- Job: hold a live copper seat in line with a steel sleeve, and keep 113 V off the sleeve and the arm.
- Datum: the arm's flat face, x forward.
- Copper seat: 23.08 mm from x −8 to 2.5, then 22.9 mm to x 24, with an O-ring at x 5.5; its 27 mm collar bears at x −8.
- Sleeve: 29 mm bore from x 2.2 to 26, narrowing to 23 mm at x 27.5; an O-ring chamber, 31.4 mm wide, behind x 2.2.
- Blast air enters the sleeve on top through a 4 mm hole at x 7.5 and must run forward round this part.
- Housing behind the arm: recess 65.1 mm wide, 7.8 mm deep, its mouth 0.2 mm behind the arm's face. Four M5 screws at radius 27.5, 45°, and a 4 mm pin at y 11.2, z −25.1 cross the joint.
- The core may reach 80 °C. 200 pieces a year.

It stays clamped and pressed while warm, where a soft thermoplastic would creep. I turn it from phenolic laminate rod, with bore, pilot and skirt finished in one chucking.

The disc is 65 mm wide and 8 mm thick. It fills the 7.8 mm recess and the 0.2 mm gap, so the screws clamp the disc and not the housing's rim.

The pilot is turned to 28.9 mm for the 29 mm sleeve, because pressing in the copper seat swells it. It ends at x 5, just behind the air hole's edge at x 5.5.

From there a 27 mm skirt leaves a 1 mm ring of about 88 mm², far more than the hole's 12.6 mm². The skirt has a 2 mm wall and runs to x 25.5, which is 1.5 mm past the end of the live copper.

The model, in build123d:

```python
"""Insulator. Carries the live core in line with the sleeve, and parts it from sleeve and arm"""

import math
from build123d import *

LEAD = 0.5  # lead-in chamfers
FOOT_SCREW_R = 27.5
FOOT_PIN_ANGLE = 156  # from the top
NECK_D = 23
DISC_R, DISC_T, PILOT_L, SKIRT_D, SKIRT_X = 32.5, 8, 5, 27, 25.5
PILOT_PLAY = 0.1  # as turned; the neck seat's press fit swells the pilot, and the sleeve's closes its bore
SLEEVE_ROOM_D = 29
CLEAR = {3: 3.4, 5: 5.5}
LOCATOR_D = 4
SLIP = 0.1


def clock(radius, angle):
    """y, z of a point at an angle from the top."""
    return radius * math.sin(math.radians(angle)), radius * math.cos(math.radians(angle))


FOOT_SCREWS = [clock(FOOT_SCREW_R, 45 + 90 * i) for i in range(4)]
FOOT_PIN = clock(FOOT_SCREW_R, FOOT_PIN_ANGLE)


def turned(profile):
    """A body of revolution about z from (diameter, z) points."""
    with BuildPart() as body:
        with BuildSketch(Plane.XZ):
            Polygon(*[(d / 2, z) for d, z in profile], align=None)
        revolve(axis=Axis.Z)
    return body.part


def bore(*steps, lead=0.0):
    """A stepped hole down from z = 0, from (diameter, depth) steps, with a lead-in at its mouth."""
    first = steps[0][0]
    profile, top = [(0, 0), (first + 2 * lead, 0)], lead
    for d, depth in steps:
        profile += [(d, -top), (d, -depth)]
        top = depth
    return turned(list(dict.fromkeys(profile + [(0, -top)])))


def insulator_profile():
    """z is the product's x."""
    disc, pilot = 2 * DISC_R, SLEEVE_ROOM_D - PILOT_PLAY
    outside = [(disc - 2 * LEAD, -DISC_T), (disc, LEAD - DISC_T), (disc, -0.3), (disc - 0.6, 0), (pilot, 0), (pilot, PILOT_L - 1), (SKIRT_D, PILOT_L), (SKIRT_D, SKIRT_X - LEAD), (SKIRT_D - 2 * LEAD, SKIRT_X)]
    inside = [(NECK_D, SKIRT_X), (NECK_D, 1 - DISC_T), (NECK_D + 1, -DISC_T)]
    return outside, inside


outside, inside = insulator_profile()
with BuildPart() as insulator:
    add(turned(outside + inside))
    with Locations(*[(z, -y) for y, z in FOOT_SCREWS]):
        add(bore((CLEAR[5], DISC_T)), mode=Mode.SUBTRACT)
    with Locations((FOOT_PIN[1], -FOOT_PIN[0])):
        add(bore((LOCATOR_D + SLIP, DISC_T)), mode=Mode.SUBTRACT)

result = insulator.part
```
